- Joins a robot's last reducer to the user's tool.
- Datum: the reducer's output face, z = 0, z towards the tool.
- Output: 46 mm across; four M4 threads, 10 deep, on a 36 mm circle, 15° to each side of the x axis; a 5 mm pin at (0, −18), standing in this part.
- Reducer case: stands still and begins at z = −4. Its shaft seal lies between 46 and 56.5 mm diameter.
- Tool side: ISO 9409-1-40-4-M6, with 50 mm outside pilot, 25 H7 recess, four M6 on 40 mm at 45°, and a 6 H7 pin hole at (0, 20).
- Keep the tool face within 15 mm, as every millimetre adds to the wrist's load.
- Loads: 8 kg tool, 34 N m peak about z.
- Spatter, cooling water, frequent tool changes.
- 600 a year.

Two bolt patterns of nearly the same size, 36 and 40 mm, have to fit in one short disc. Turning the M6 threads 30° from the M4 screws leaves 3.3 mm of metal between thread and counterbore. In aluminium those threads would wear with tool changes, so the flange is C45, turned, drilled on the mill and nickel plated against water.

- The tool face lies at z = 12. M4 heads sink 4.5 mm into it, so nothing stands proud.
- Four M4 × 16 reach 8.5 mm into the output. At about 6.5 kN each they hold 4 × 6.5 × 0.15 × 18 mm = 70 N m by friction, twice the peak.
- A rim of 58 mm reaches back 3 mm over the output. It centres the flange on 46 mm, shields the shaft seal from spatter, and stays 1 mm clear of the case.
- The M6 threads go right through.
- A notch in the rim marks the axis's zero.

CAD program (FreeCAD, mm):

```python
"""Tool flange."""

import math
import FreeCAD as App
import Part
from FreeCAD import Vector

Z = Vector(0, 0, 1)
LEAD = 0.5
PRESS = 0.015
CLEAR = {3: 3.4, 4: 4.5, 5: 5.5, 6: 6.6, 8: 9, 10: 11, 12: 13.5, 16: 18}
HEAD = {3: 5.5, 4: 7, 5: 8.5, 6: 10, 8: 13, 10: 16, 12: 18}


def polar(r, angle, centre=(0, 0)):
    return centre[0] + r * math.cos(math.radians(angle)), centre[1] + r * math.sin(math.radians(angle))


def ring(pcd, count, start=0, centre=(0, 0)):
    return [polar(pcd / 2, start + 360 * k / count, centre) for k in range(count)]


def at_z(z, spots):
    return [Vector(x, y, z) for x, y in spots]


ZERO_WIDTH, ZERO_DEPTH = 8, 4
OUT = 46
OUT_HOLES = ring(36, 2, -15) + ring(36, 2, 15)
DOWEL_D = 5  # a diamond pin, half in each piece: it clocks them without fighting their pilot
TOOL_FLANGE = [(0, 0), (OUT, 0), (OUT, -3), (58, -3), (58, 6), (50, 6), (50, 12), (25, 12), (25, 4), (0, 4)]
TOOL_SCREWS, TOOL_DOWEL = ring(40, 4, 45), [(0, 20)]
FLANGE_SEAT, FLANGE_DOWEL = 7.5, [(0, -18)]


def broken(profile, lead=LEAD):
    """A turned profile with a chamfer on each outer corner."""
    points = [Vector(d / 2, z, 0) for d, z in profile]
    out = []
    for before, here, after in zip(points[-1:] + points, points, points[1:] + points[:1]):
        if here.x > 0 and (here - before).cross(after - here).z > 0:
            out += [here + (before - here).normalize() * lead, here + (after - here).normalize() * lead]
        else:
            out.append(here)
    return [(2 * p.x, p.y) for p in out]


def revolved(profile, centre=Vector(0, 0, 0)):
    """A turned profile about an axis."""
    points = [Vector(d / 2, 0, z) for d, z in profile]
    section = Part.Face(Part.makePolygon(points + points[:1]))
    return section.revolve(Vector(0, 0, 0), Z, 360).translated(centre)


def drill(spots, d, depth):
    return [Part.makeCylinder(d / 2, depth, spot - Z * depth) for spot in spots]


def pilot_drill(d):
    return round(d - 0.3, 1)


def ream(spots, d, depth):
    floor = [(0, -depth - 1), (pilot_drill(d), -depth - 1), (pilot_drill(d), -depth), (d, -depth)]
    mouth = [(d, -LEAD), (d + 2 * LEAD, 0), (0, 0)]
    return [revolved(floor + mouth, spot) for spot in spots]


def zero_slot(spot, length=8):
    """A notch in a rim. Each axis has one on both of its links; at its zero a gauge block enters the pair."""
    corner = spot + Vector(-ZERO_WIDTH / 2, -6, -length)
    room = Part.makeBox(ZERO_WIDTH, ZERO_DEPTH + 6, length + 1, corner)
    upright = [e for e in room.Edges if e.BoundBox.ZLength > length]
    return room.makeFillet(3.2, upright)


TOOL_FLANGE_CUTS = [
    drill(at_z(12, OUT_HOLES), HEAD[4] + 0.5, 12 - FLANGE_SEAT),
    drill(at_z(FLANGE_SEAT, OUT_HOLES), CLEAR[4], FLANGE_SEAT),
    ream(at_z(12, FLANGE_DOWEL), DOWEL_D - 2 * PRESS, 12),
    drill(at_z(12, TOOL_SCREWS), 6, 15),
    ream(at_z(12, TOOL_DOWEL), 6, 6),
    [zero_slot(Vector(0, -30, 6), 4)],
]

piece = revolved(broken(TOOL_FLANGE))
for rooms in TOOL_FLANGE_CUTS:
    piece = piece.cut(rooms)

result = piece.removeSplitter()
Part.show(result)
```
